- Holds a light plastic cover at a fixed distance from the frame of a moving robot arm.
- One end stands on the frame's flat side. An M4 stud sticks 7 mm out of it there.
- The other end meets the inside of the cover, 25 mm from the frame. An M4 screw comes through the cover and reaches 6 mm past its inner face.
- Someone may lean a hand on the cover: allow 50 N across the post at its outer end.
- Indoors, dry, out of sight.
- 50 a year.

Two threads that meet in 25 mm are the only difficulty. The stud needs 7 mm and the screw 6 mm, so I tap 9 mm at the frame end and 8 mm at the cover end. With the drill's run-out beyond each thread, just under 2 mm of metal stays between the holes, so neither screw can push on the other.

The post is 8 mm round bar in 6061-T6, faced to length and tapped at both ends on the lathe, then anodised. Square faces matter, because the post stands on one of them.

At the tapped foot, the section is a ring of 8 mm outside and 4 mm inside. A 50 N push there gives 50 x 25 / 47 = 27 MPa, about a tenth of what the alloy yields at. A thinner bar would leave little wall round an M4 thread.

CAD program (CadQuery, mm):

```python
"""Short post."""

import cadquery as cq

ARM_W = 170
COVER_WALL = 2
SPINE_U = -34
SPINE_W = 24
POST_SHORT = ARM_W / 2 - COVER_WALL + SPINE_U - SPINE_W
PITCH = {4: 0.7}
TAP_DRILL = {4: 3.3}
DRILL_POINT = 0.3  # of the diameter, at 118 degrees


def tapped(m, depth):
    """A blind tapped hole, from the origin up along z."""
    d = TAP_DRILL[m]
    drill_depth = depth + 3 * PITCH[m]
    outline = [
        (0, 0),
        (m / 2, 0),
        (m / 2, depth),
        (d / 2, depth),
        (d / 2, drill_depth),
        (0, drill_depth + DRILL_POINT * d),
    ]
    return cq.Workplane("XZ").polyline(outline).close().revolve(360, (0, 0, 0), (0, 1, 0))


POST_D = 8


def make_short_post():
    bottom_hole = tapped(4, 9)
    top_hole = tapped(4, 8).rotate((0, 0, 0), (1, 0, 0), 180).translate((0, 0, POST_SHORT))
    return (
        cq.Workplane("XY")
        .circle(POST_D / 2)
        .extrude(POST_SHORT)
        .cut(bottom_hole)
        .cut(top_hole)
    )


result = make_short_post()
```
